Each drive wheel of a 3.5 kg floor robot hangs on a swinging arm that is also its gear case. You have the half that carries motor, wheel bearings and gear pins; a cover closes the other side. We need 600,000 a year.

Datum: the wheel's axis, and the face the motor bolts to; depth is positive toward the gears.
- Motor axis 52.6 mm from the wheel's. Can 24.4 x 30.8 mm, pilot 6.4 mm, two M3 threads 17 mm apart.
- Gear pins 2 x 16 mm, 19.6 and 37.6 mm along that line, starting at depth -2.
- Two 686 bearings (6 x 13 x 5), at depths -3 to 2 and -9.2 to -4.2.
- Wheel from depth -1 to -19, tyre radius 33, hollow to radius 25 around the bearings.
- The arm swings 28 degrees about the motor's axis in a 28.3 mm saddle at depths -21 to -23.
- The cover meets this half at depth 2. Of its three ST2.2 screws one stands 21 mm beyond the wheel's axis, away from the motor, and two stand 42 mm toward the motor, 18.2 mm to either side of the line. It carries the arm's other pivot, an 8 mm trunnion on the motor's axis at depths 15.5 to 18.3.

Worst load: 35 N on the tyre at depth -10. Dust and damp.

Everything that sets the gears' centres belongs in one piece, so this half holds the bearings, both pins and the motor. I mould it in PA6-GF30, which is stiff enough to keep the shafts parallel, and part it at the joint face.

The base is a 2 mm plate with ends of 18.4 and 15 mm radius, and three ears for the cover's screws.

The bearings sit in a hub of 17.2 mm, about 2 mm of wall, inside the hollow wheel. A 1.2 mm shoulder between them stops both outer rings. With 35 N on the tyre the wheel-side bearing sees 35 x 9.5 / 6.2 = 54 N.

A barrel round the motor doubles as the pivot. Its end steps down to a 28 mm journal for the saddle, so no separate shaft is needed. At 14.9 mm radius the barrel passes the tyre with 4.7 mm to spare.

The model, in build123d:

```python
"""Arm plate."""

from math import acos, atan2, cos, degrees, dist, radians, sin, tan
from build123d import *

DRAFT = 1
STEEP = 0.6  # draft of tall walls
PRESS = 0.06  # on the diameter, of rings and bushes in plastic
SMALL_BOSS_D = 4.8
SMALL_CLEAR = 2.5
MODULES, PINION_TEETH, WHEEL_TEETH = (0.5, 0.6, 0.7), 12, (48, 48, 44)
SECOND_AT = MODULES[2] * (PINION_TEETH + WHEEL_TEETH[2]) / 2
FIRST_AT = SECOND_AT + MODULES[1] * (PINION_TEETH + WHEEL_TEETH[1]) / 2
FIRST_CENTRES = MODULES[0] * (PINION_TEETH + WHEEL_TEETH[0]) / 2
MOTOR_AT = FIRST_AT + FIRST_CENTRES
PLATE_T = 2
CASE_R = 18.4
CASE_MOTOR_R = 15
CASE_EARS = [(-21, 0), (42, 18.2), (42, -18.2)]
GEAR_PIN_D = 2
GEAR_PIN_Z = -2
MOTOR_370 = dict(can=24.4, length=30.8, boss=6.4, shaft=2, knurl=2.02, screws=17, thread=3)
BEARING_686 = (6, 13, 5)
WHEEL_BEARINGS = (-3, -9.2)
JOURNAL_D = 28
JOURNAL_FROM = -20.7
JOURNAL_TO = -24.5
CUT = Mode.SUBTRACT


def polar(radius, angle, about=(0, 0)):
    return about[0] + radius * cos(radians(angle)), about[1] + radius * sin(radians(angle))


def drafted(outline, start, end, draft=DRAFT, plane=Plane.XY):
    """The outline at depth start, carried to depth end; it narrows by the draft on the way."""
    face, way = outline.faces()[0], Vector(0, 0, end - start)
    solid = Solid.extrude(face.moved(Pos(0, 0, start)), way)
    if draft:
        sides = [f for f in solid.faces() if abs(f.normal_at().Z) < 0.5]
        solid = solid.draft(sides, Plane((0, 0, start), z_dir=way), draft)
    return solid.moved(plane.location)


def peg(at, diameter, start, end, draft=DRAFT, plane=Plane.XY):
    """A round boss, pin or core that has its diameter at depth start."""
    length, foot = abs(end - start), Plane((*at, start), z_dir=(0, 0, end - start))
    tip = diameter / 2 - length * tan(radians(draft))
    solid = Solid.make_cone(diameter / 2, tip, length, foot) if draft else Solid.make_cylinder(diameter / 2, length, foot)
    return solid.moved(plane.location)


def link(a, ra, b, rb):
    """Two circles and the tangents between them."""
    way = degrees(atan2(b[1] - a[1], b[0] - a[0]))
    spread = degrees(acos((ra - rb) / dist(a, b)))
    with BuildSketch() as sketch:
        with BuildLine():
            ThreePointArc(polar(ra, way + spread, a), polar(-ra, way, a), polar(ra, way - spread, a))
            Line(polar(ra, way - spread, a), polar(rb, way - spread, b))
            ThreePointArc(polar(rb, way - spread, b), polar(rb, way, b), polar(rb, way + spread, b))
            Line(polar(rb, way + spread, b), polar(ra, way + spread, a))
        make_face()
    return sketch.sketch


def less(solid, *cutters):
    return solid.cut(*cutters).solids()


def ear(at, length, start, end, radius=SMALL_BOSS_D / 2):
    """A screw lug that reaches back to the case."""
    axis = (min(max(at[0], 0), length), 0)
    root = polar(6, degrees(atan2(axis[1] - at[1], axis[0] - at[0])), at)
    return drafted(link(at, radius, root, radius + 0.3), start, end)


def gear_plate(length=MOTOR_AT, radii=(CASE_R, CASE_MOTOR_R), ears=CASE_EARS, pins=(FIRST_AT, SECOND_AT), motor=MOTOR_370, extras=()):
    """The half of a gear case that carries the motor and the gears' pins."""
    with BuildPart() as plate:
        add(drafted(link((0, 0), radii[0], (length, 0), radii[1]), PLATE_T, 0))
        add([*(ear(at, length, PLATE_T, 0) for at in ears), *(peg((x, 0), 4.1, 0, GEAR_PIN_Z - 1.1) for x in pins), *extras])
        with Locations(*ears):
            Hole(SMALL_CLEAR / 2)
        with Locations((length, 0)):
            Hole(motor["boss"] / 2 + 0.05, PLATE_T + 1)
        with Locations(*((length, s * motor["screws"] / 2) for s in (1, -1))):
            Hole(motor["thread"] / 2 + 0.15, PLATE_T + 1)
        add([peg((x, 0), GEAR_PIN_D - 0.02, GEAR_PIN_Z, PLATE_T, 0) for x in pins], mode=CUT)
    return plate.part


motor, (bore, outside, width) = (MOTOR_AT, 0), BEARING_686
barrel = peg(motor, 2 * CASE_MOTOR_R - 0.2, 0, JOURNAL_FROM).fuse(peg(motor, JOURNAL_D + 0.05, JOURNAL_FROM, JOURNAL_TO))
with BuildPart() as plate:
    add(gear_plate(extras=[peg((0, 0), outside + 4.2, 0, WHEEL_BEARINGS[1]), *less(barrel, peg(motor, MOTOR_370["can"] + 0.4, 0, JOURNAL_TO, -STEEP))]))
    add([*(peg((0, 0), outside - PRESS, z, z + width, 0) for z in WHEEL_BEARINGS), peg((0, 0), 11, PLATE_T, WHEEL_BEARINGS[1], 0)], mode=CUT)

result = plate.part
```
